- Joins a small gear motor to a lead screw, and passes the screw's thrust to a ball bearing so that none reaches the motor.
- Datum: rear face of the bearing, distances toward the screw in mm.
- Bearing 685: bore 5, width 5, inner ring 6.9 outside, outer ring 7.3 inside.
- Motor shaft: 3 mm with a flat 1 from its axis, tip at -1. A boss on the motor reaches -4.8.
- Lead screw: M3 end from 0.3 to 7.7. Washer and nut on it clamp the inner ring from the front.
- Bore round the part: 8.5. An opening above, 4 wide, reaches to -0.2 and lets a key in.
- Worst load: 45 mN·m and 70 N, either way.
- 250 a year.

The bearing has to be gripped between a shoulder and the nut. So the front is a 5 mm journal, 4.8 long, 0.2 shorter than the bearing, which makes the washer press on the ring and not on the journal. The shoulder is 6.8 across: it backs nearly the whole inner ring and misses the outer one.

Behind it the hub is 4.6 long and stops 0.2 short of the motor's boss. Its 3.02 socket ends 0.4 beyond the shaft's tip, so thrust can't pass into the motor. An M2 cross hole, 2 mm from the rear end and under the opening, takes a set screw onto the shaft's flat.

The M3 thread for the screw leaves only 1 mm of wall in the journal, so I use steel, 303 stainless, which threads well; 45 mN·m makes about 2 MPa there. Journal, shoulder and thread are turned in one chucking, so the screw runs true to its bearing.

The part in CadQuery (millimetres):

```python
"""Coupling. Joins the motor's flatted shaft to the lead screw, and carries the thrust bearing.

z = 0 is its rear end, 4.6 behind the datum; z runs toward the screw, and -X points up to the opening.
motor_face, set_screw_x, bearing_x and coupling_rear are measured from a point 43 behind the datum.
"""

import cadquery as cq

motor_face = 37.5
motor_shaft_d = 3
motor_shaft_length = 4.5
set_screw_x = 40.4
bearing_bore = 5
bearing_x = 43
coupling_d = 6.8
coupling_rear = 38.4
coupling_journal = 4.8
screw_end_d = 3

motor_socket_d = motor_shaft_d + 0.02
coupling_hub = bearing_x - coupling_rear
coupling_socket = motor_face + motor_shaft_length - coupling_rear + 0.4

coupling = (
    cq.Workplane("XY")
    .circle(coupling_d / 2)
    .extrude(coupling_hub)
    .faces(">Z")
    .workplane()
    .circle(bearing_bore / 2)
    .extrude(coupling_journal)
)
coupling = coupling.faces("<Z").edges().chamfer(0.2)
coupling = coupling.faces(">Z").edges().chamfer(0.3)
coupling = coupling.faces("<Z").workplane().hole(motor_socket_d, coupling_socket)
coupling = coupling.faces(">Z").workplane().hole(screw_end_d)

set_screw_hole = (
    cq.Workplane("YZ", origin=(0, 0, set_screw_x - coupling_rear))
    .circle(2 / 2)
    .extrude(-coupling_d)
)

result = coupling.cut(set_screw_hole)
```
